A lever under a pallet truck's fork turns a push from a link into a pull on a rod. It has two side plates on a common hub; this is one plate. Datum: the hub's axis, with the fork lowered.

- Hub: steel tube, 32 mm outside.
- Rod pin, 16 mm: 12 mm to the rear and 36 mm up. It pulls 6.8 kN rearward on this plate.
- Link pin, 16 mm: 136 mm forward and 35 mm up. It pushes 1.85 kN downward.
- The lever swings 33 degrees as the fork lifts, while its link end stays at about the same height above the floor.
- The fork's roof is 53 mm above the axis.
- Both plates' pin holes must line up.
- 800 plates a year.

Both forces act in this plate and nearly balance about the hub, so the hub's weld carries their resultant and hardly any torque. The plate therefore needn't ring the hub. It sits on the upper half, with a flat lower edge level with the axis.

The weakest section runs from the hub out through the rod pin's hole: 14 mm of metal below the hole and 6 mm above it, 8 mm thick, with a section modulus of 1,160 mm³. The link bends it by 1.85 × 146 = 270 N m. That is 233 MPa even if the weld ahead of it helps nothing, two thirds of what S355 yields at.

The pin eyes have a 14 mm radius, 6 mm of wall. At the top of its swing the rod pin's eye passes 1 mm under the roof. The outline is laser-cut, and each pair of plates is reamed in line after welding.

The part in CadQuery (millimetres):

```python
"""Lever cheek."""

import math
import cadquery as cq

LEVER_ARM = (-136, 35)
LEVER_CRANK = (12, 36)
HUB_D = 32
PIN_D = 16
CHEEK_T = 8


def plus(*points):
    return tuple(map(sum, zip(*points)))


def polar(r, angle):
    return r * math.cos(math.radians(angle)), r * math.sin(math.radians(angle))


def hull(*circles):
    """The outline round circles (x, y, radius) that are given anticlockwise."""
    pairs = list(zip(circles, circles[1:] + circles[:1]))
    normals = [math.degrees(math.atan2(b[1] - a[1], b[0] - a[0]) - math.acos((a[2] - b[2]) / math.dist(a[:2], b[:2]))) for a, b in pairs]
    first = circles[0]
    outline = cq.Workplane("XY").moveTo(*plus(first[:2], polar(first[2], normals[0])))
    for (a, b), n, following in zip(pairs, normals, normals[1:] + normals[:1]):
        sweep = (following - n) % 360
        outline = outline.lineTo(*plus(b[:2], polar(b[2], n))).threePointArc(
            plus(b[:2], polar(b[2], n + sweep / 2)),
            plus(b[:2], polar(b[2], n + sweep)),
        )
    return outline.close()


outline = hull((-24, 3, 3), (24, 3, 3), (*LEVER_CRANK, 14), (*LEVER_ARM, 14))
t = CHEEK_T
d = PIN_D
places = [LEVER_CRANK, LEVER_ARM]

plate = (
    outline.extrude(t / 2, both=True)
    .faces(">Z")
    .workplane(origin=(0, 0, 0))
    .hole(HUB_D)
    .pushPoints(places)
    .hole(d)
)

result = plate
```
